In each wing of a drone a swept spar must hand its load to two straight sleeves. Two ribs across them do this, one near the root and one 172 mm further out.

Datum: the front sleeve's axis; y aft, z up, in mm.

- Sleeves: 12 in diameter, at y 0 and y 126.
- Spar: 12 in diameter, at z +1, crossing at 14° to the sleeves; at y 19.7 in the inner rib and y 62.6 in the outer.
- A servo lead with its plug, 12 x 5.2, is drawn through at y 98, z 0.
- The wing's skin lies 10 below the sleeves' axes. Above them, at whichever rib it is lower, it lies at 23 by the front sleeve, 17 at y 67 and 10 at y 135.
- In a 4 g pull-up the spar lifts the outer rib with 146 N and presses the inner one down with 91 N.
- 8,000 a year, for left and right wings.

The rib is a short beam between two sleeves, with the spar pushing somewhere between them. Plywood, 6 mm thick, glues well to tubes and foam and is laser cut in one pass.

One shape serves all four places: it has a spar hole at each of the two stations, and one stays empty. The spar crosses at 14°, so the holes are slots, 14.1 x 12.2 mm. The sleeves' holes are 12.2 mm. A 13 x 6.2 mm opening passes the plug with 0.5 mm to spare all round.

The rib is 145 mm long and 21.7 mm high at the front; its top slopes down over the last 68 mm to stay under the skin. Most of the height lies above the tubes' axes, where the wing has room.

With 146 N at y 62.6 the bending moment is 4.6 N m. At the slot, 6.4 mm of wood remains above and 3.1 mm below, which gives about 16 MPa.

The part in CadQuery (millimetres):

```python
"""Tie rib. The same rib serves at both stations, with a hole for the spar at each.

It is drawn flat: x runs aft, with the front sleeve's axis at x = 368, y runs up from the sleeves' axes, and the thickness lies along z.
"""

import math
import cadquery as cq

TUBE_YS = (368, 494)
SLEEVE_D = 12
SPAR_D = 12
SPAR_FROM = (238, 385)
SPAR_RISE = 1
SPAR_SWEEP = 14
TIE_XS, TIE_T, TIE_OVER = (246, 418), 6, 9.5  # two ribs tie the spar to both sleeves
TIE_UNDER, TIE_CROWN, TIE_TAIL, TIE_TAPER = 8.2, 13.5, 7.8, 68
PLUG_Y = 466
PLUG_W = 12
PLUG_H = 5.2
LEAD_PLAY = 0.5
cos, tan = (lambda a, f=f: f(math.radians(a)) for f in (math.cos, math.tan))


def tie_corners():
    """In the plane across the span, about the tubes' height."""
    front, rear = TUBE_YS[0] - TIE_OVER, TUBE_YS[1] + TIE_OVER
    return [(rear, -TIE_UNDER), (rear, TIE_TAIL), (rear - TIE_TAPER, TIE_CROWN), (front, TIE_CROWN), (front, -TIE_UNDER)]


spar_ys = [SPAR_FROM[1] + (x + TIE_T / 2 - SPAR_FROM[0]) * tan(SPAR_SWEEP) for x in TIE_XS]

rib = cq.Workplane("XY").polyline(tie_corners()).close().extrude(TIE_T)
rib = rib.edges("|Z").edges("<X or >X").fillet(6)

sleeves = cq.Workplane("XY").pushPoints([(y, 0) for y in TUBE_YS]).circle(SLEEVE_D / 2 + 0.1).extrude(TIE_T)
spars = (
    cq.Workplane("XY")
    .pushPoints([(y, SPAR_RISE) for y in spar_ys])
    .slot2D(SPAR_D / cos(SPAR_SWEEP) + TIE_T * tan(SPAR_SWEEP) + 0.2, SPAR_D + 0.2)  # the spar crosses at its sweep
    .extrude(TIE_T)
)
plug = (
    cq.Workplane("XY")
    .box(PLUG_W + 2 * LEAD_PLAY, PLUG_H + 2 * LEAD_PLAY, TIE_T, centered=(True, True, False))
    .edges("|Z")
    .fillet(1)
    .translate((PLUG_Y, 0, 0))  # the servo's lead
)

result = rib.cut(sleeves).cut(spars).cut(plug)
```
